- For the door of an electrical cabinet on a demolition machine: keep out concrete dust and spray.
- Datum: centre of the door seen from outside, x right, y up.
- The cabinet's rim is the edge of 3 mm sheet, 550 × 400 outside. With the door screwed down, it stands 4 mm from the door's inner face.
- The neck of a switch, 56 mm round, passes through the door at x = −208, y = 92, in a 58 mm hole. It turns, and must be sealed too.
- The door's screws lie outside the rim.
- The door comes off for service, and the gasket should stay on it.
- Vibration; 60 a year.

Two leaks have to be closed, at the rim and round the switch, and one flat piece can do both. Soft closed-cell foam 6 mm thick (open cells would soak the spray through) is pressed to 4 mm by the rim, which takes up the unevenness of a welded sheet cabinet.

The frame follows the rim's 550 × 400 outside and is 13 mm wide. The 3 mm edge bites flush with its outer side, with 10 mm of foam inside it but none outside. Where a door that sits off moves the edge outward, 1 mm leaves 2 mm of it on the foam, and 3 mm leaves none. Door and gasket together may therefore sit 1 mm off at most; the rim's print in the foam shows whether they do.

A rounded island, 100 × 76, grows out of the frame's left side. Its 53 mm hole is 3 mm smaller than the switch's neck, so the foam hugs the neck and still lets it turn. Being part of the frame, the island is located when the frame is glued to the door. The island must be glued down too, all round the door's hole: nothing presses it to the door, and spray would pass behind it. The gasket is laser-cut from sheet.

CAD program (build123d, mm):

```python
"""Door gasket."""

from build123d import *

CABINET_W = 550
CABINET_H = 400
GASKET = 6
KNOB_D = 56
GEAR_Y = 92
GEAR_PITCH = 104


def holes(d, *spots):
    with Locations(*spots):
        Circle(d / 2, mode=Mode.SUBTRACT)


GEAR_XS = [k * GEAR_PITCH for k in range(-2, 3)]

with BuildPart() as gasket:  # the rim presses it from 6 to 4; the island seals round the isolator's neck
    with BuildSketch():
        Rectangle(CABINET_W, CABINET_H)
        RectangleRounded(CABINET_W - 26, CABINET_H - 26, 8, mode=Mode.SUBTRACT)
        with Locations((GEAR_XS[0] - 10, GEAR_Y)):
            RectangleRounded(KNOB_D + 44, KNOB_D + 20, 20)
        holes(KNOB_D - 3, (GEAR_XS[0], GEAR_Y))
    extrude(amount=-GASKET)

result = gasket.part
```
